- Closes one end of the box frame under a mobile robot's mast column, and takes the column's load into the frame plates on either side.
- Heights are from the floor plate's top face. The pad that carries the column has its underside at 102 mm.
- Two upright frame plates stand on either side, with 189 mm between their facing sides.
- Each column stands over two of these pieces, 230 mm apart between middles.
- Load: the column's moment of 600 N m gives 600 / 0.23 = 2.6 kN. With 1.3 kN of weight, allow 4 kN down on the top edge.
- Dry, dusty warehouse.
- 800 a year.

The neighbours set the outline: a rectangle of 189 x 102 mm that meets the floor plate, both frame plates and the pad. It becomes part of a welded frame, so it is mild steel S235, laser-cut flat with no folds.

The plate is 6 mm thick. A 60 mm hole is cut in its middle, centred 52 mm above the floor plate. That leaves 102 − 60 = 42 mm of height at the weakest section, and half the load in shear there, 2000 N / (42 x 6 mm²), is about 8 MPa. Strength therefore doesn't decide the thickness; 6 mm gives the fillet welds a solid edge.

The outline and the hole are symmetrical from side to side, so one blank fits all four places.

The model, in FreeCAD:

```python
"""Pedestal web. z = 0 is the ground, 48 mm below the floor plate's top face."""

import FreeCAD as App
import Part
from FreeCAD import Vector

FLOOR_Z = 48
FRAME_Z = 150
FRAME_Y = 480
SPINE_Y = 280
SPINE_T = 10
WEB_T = 6
SPINE_OUT, RAIL_IN = SPINE_Y + SPINE_T / 2, FRAME_Y - WEB_T
WHEEL_D = 200
AXLE_Z = WHEEL_D / 2

half = (RAIL_IN - SPINE_OUT) / 2
web = Part.makeBox(WEB_T, 2 * half, FRAME_Z - FLOOR_Z, Vector(0, -half, FLOOR_Z))
web = web.cut(Part.makeCylinder(60 / 2, WEB_T, Vector(0, 0, AXLE_Z), Vector(1, 0, 0)))

result = web
Part.show(result)
```
